- A cover for the free end of a robot's beam, 300 a year. It hides two belt-tension nuts and carries a signal lamp.
- Datum: the beam's end face, its middle, and its underside (z = 0). The beam is 150 wide.
- An 8 mm steel plate on the end face is 143.2 wide and reaches from z = 3.4 to shoulders at 122.6. A central ridge, 84 wide at its foot and 56 at its crown, rises to 148.6. The lower corners have a radius of 41.6.
- The plate has M4 threads at z = 48, 42 either side of the middle.
- The nuts sit at z = 119, 2 and 18 to one side; their studs end 18 from the beam.
- The lamp faces down on the centreline. It snaps into a 22 mm hole in a 3 mm wall, has a 36 mm dome and reaches 22 mm up from the wall's underside.
- It must stand knocks from hands and tools.

ABS takes knocks, and moulding gives the inner screw bosses that a formed sheet can't. The shape therefore has to leave a two-part mould along the beam's axis.

The wall is about 3 mm throughout, with at least 1° of draft. Beside the chin the underside climbs at some 62°, and an inside set in by 3 mm across the axis alone would leave only about 1.4 mm there. The inside is therefore set back along the axis too, by 1.8 mm at that place. This puts it about 6.4 mm above the outside, measured upright, which leaves 3 mm of wall. The sides and the ridge come out at some 3.5 mm in places. The ridge's upper corners have 1.5 mm radii inside and 4.5 outside, so the wall keeps its thickness round them. The rim reaches back over the steel plate to the beam's end, with 0.4 mm of play. The ridge continues the plate's own and gives the nuts headroom; the cap then tapers to a blunt beak 78 mm long.

Two 12 mm bosses land on the plate. Their counterbores leave 4 mm under the screw heads.

The lamp needs a level floor under a rising beak, so a round chin, 44 wide, hangs there. It runs back into the cap, since a free-standing boss would lock in the mould. Its floor tilts by the same 1°. The 22.5 mm lamp hole lies across the draw and is drilled afterwards.

The part in build123d (millimetres):

```python
"""Nose cap. Covers the belt's tension nuts and carries the signal lamp.

Drawn where it sits on the robot: x runs out of the beam, whose end face is at x = 2085 and whose underside is at z = 480.
"""

import math
from collections import namedtuple
from itertools import product as combinations
from build123d import *

NOSE = (1, 0, 0)
FRONT = (0, 1, 0)
Screws = namedtuple("Screws", "code way spots")  # the way their heads look, and where they bear


def about(middle, half):
    return middle - half, middle + half


def grid(*rows):
    """Every point that the given coordinates, or tuples of them, make."""
    return list(combinations(*(row if isinstance(row, tuple) else (row,) for row in rows)))


def facing(point, way, across=None):
    """The place at a point whose z looks that way."""
    return Location(Plane(point, x_dir=across, z_dir=way))


CLEARANCE = {3: 3.4, 4: 4.5, 5: 5.5, 6: 6.6, 8: 9, 12: 13.5}
COUNTERBORE = {3: 6.5, 4: 8, 5: 10, 6: 11}
BEAM_X, BEAM_HALF, BEAM_Z, BEAM_R = (10, 2085), 75, (480, 600), 45
NOSE_PLATE_X = (BEAM_X[1], BEAM_X[1] + 8)
NOSE_ROWS = [(NOSE_PLATE_X[1] + 2, BEAM_HALF, BEAM_Z[0], 606, BEAM_R, 8, 44, 30, 632), (2106, 71, 492, 605, 44, 9, 42, 29, 630), (2120, 65, 518, 603, 42, 10, 39, 27, 625),
             (2134, 56, 546, 600, 30, 10, 34, 24, 616), (2146, 45, 562, 596, 17, 9, 28, 20, 606), (2156, 31, 569, 591, 9, 7, 20, 14, 596), (2163, 14, 573, 585.5, 4, 4, 8, 5.5, 587)]
NOSE_WALL, NOSE_DRAFT, NOSE_BOSS, NOSE_SEAT = 3, 1, 12, NOSE_PLATE_X[1] + 4
NOSE_TAPER = math.tan(math.radians(NOSE_DRAFT))
NOSE_FILLET = NOSE_WALL / 2  # inside each corner of the wall; its outside has one wall more
NOSE_SETBACK = (0.35, 0.55, 0.6, 0.6, 0.6, 0.7, 1)  # how many walls each row of the inside stands back along x, to keep the wall thick where the outside is steep
LAMP = Pos(2123, 0, 488) * Rot(0, -NOSE_DRAFT, 0)
LAMP_NECK = 22
CHIN_R, CHIN_BACK, CHIN_H = 22, 27, 85  # the lamp's round boss runs back into the cap so that it leaves the mould
NOSE_SCREWS = Screws("ISO4762 M4x12", NOSE, grid(NOSE_SEAT, about(0, 42), 528))
CUT = Mode.SUBTRACT


def outline(corners):
    """A sketch through corners (u, v) or (u, v, radius)."""
    with BuildSketch() as sketch:
        Polygon(*[corner[:2] for corner in corners], align=None)
        for u, v, radius in (corner for corner in corners if len(corner) == 3):
            fillet(sketch.vertices().sort_by_distance((u, v, 0))[0], radius)
    return sketch.sketch


def mirrored(half):
    """Corners for u > 0, completed by their mirror image."""
    return half + [(-corner[0], *corner[1:]) for corner in reversed(half)]


def along(axis, spot, at):
    """The place at a coordinate along an axis; spot holds the other two coordinates."""
    u, v = spot
    return {"x": facing((at, u, v), NOSE, FRONT), "y": facing((u, at, v), FRONT, NOSE), "z": Pos(u, v, at)}[axis]


def turn(profile, mode=Mode.ADD):
    """Revolves corners (radius, z) about z."""
    revolve(Plane.XZ * outline(profile), Axis.Z, mode=mode)


def sink(places, profile):
    """Cuts a hole at each place; profile: (diameter, depth) down its -z."""
    with BuildPart() as tool:
        turn([(0, -profile[0][1]), *[(d / 2, -depth) for d, depth in profile], (0, -profile[-1][1])])
    with Locations(*places):
        add(tool.part, mode=CUT)


def sizes(code):
    """Standard, thread and length of a screw."""
    standard, size = code.split(" M")
    return standard, *map(int, size.split("x"))


def seats(screws, places=(Location(),)):
    return [place * facing(spot, screws.way) for place in places for spot in screws.spots]


def clear(screws, grip, places=(Location(),), sunk=0):
    """Clearance holes through the grip, countersunk for such a screw, or counterbored so deep."""
    standard, d, _ = sizes(screws.code)
    hole = CLEARANCE[d]
    if standard == "ISO10642":
        mouth = [(2.24 * d, 0), (hole, (2.24 * d - hole) / 2)]
    else:
        mouth = [(COUNTERBORE[d], -sunk), (COUNTERBORE[d], 0), (hole, 0)] if sunk else [(hole, 0)]
    sink(seats(screws, places), mouth + [(hole, grip)])


def nose_section(row, inset=0):
    _, half, bottom, shoulder, below, above, foot, crown, top = row
    flank = inset * math.tan(math.radians(30))
    return mirrored([(half - inset, bottom + inset, below - inset), (half - inset, shoulder - inset, above - inset),
                     (foot - flank, shoulder - inset, NOSE_FILLET + inset), (crown - flank, top - inset, NOSE_FILLET + NOSE_WALL - inset)])


def nose_body(inset):
    """A ridged beak with a chin under it, as a solid; all of it draws along x."""
    r, first = CHIN_R - inset, NOSE_ROWS[0]
    back = r + (CHIN_BACK + r) * NOSE_TAPER
    with BuildPart() as chin:
        extrude(Pos(0, 0, inset) * outline([(-CHIN_BACK, -back), (r, -r, r - 1), (r, r, r - 1), (-CHIN_BACK, back)]), amount=CHIN_H - inset)
        fillet(chin.edges().group_by(Axis.Z)[0].sort_by(Axis.X)[1:], NOSE_FILLET + NOSE_WALL - inset)
    with BuildPart() as body:
        stations = [row[0] - inset * share for row, share in zip(NOSE_ROWS, NOSE_SETBACK)]
        loft([Plane.YZ.offset(x) * outline(nose_section(row, inset)) for x, row in zip(stations, NOSE_ROWS)])
        loft([Plane.YZ.offset(x) * outline(nose_section(first, inset - (stations[0] - x) * NOSE_TAPER)) for x in (NOSE_PLATE_X[0], stations[0])])
        add(LAMP * chin.part)
        fillet(body.edges(Select.NEW), NOSE_FILLET + inset)
    return body.part


def nose_cones(d, start, mode):
    """A drafted boss or counterbore on each screw."""
    length = NOSE_ROWS[3][0] - start
    with Locations(*[along("x", spot[1:], start + length / 2) for spot in NOSE_SCREWS.spots]):
        Cone(d / 2, d / 2 + length * NOSE_TAPER, length, mode=mode)


def nose_room():
    with BuildPart() as room:
        add(nose_body(NOSE_WALL))
        nose_cones(NOSE_BOSS, NOSE_PLATE_X[1], CUT)
        fillet(room.edges(Select.NEW), NOSE_FILLET / 2)  # the bosses' roots
    return room.part


with BuildPart() as cap:
    add(nose_body(0))
    add(nose_room(), mode=CUT)
    nose_cones(COUNTERBORE[4], NOSE_SEAT, CUT)
    clear(NOSE_SCREWS, NOSE_SEAT - NOSE_PLATE_X[1])
    sink([LAMP * Rot(180, 0, 0)], [(LAMP_NECK + 0.5, 0), (LAMP_NECK + 0.5, NOSE_WALL)])

result = cap.part
```
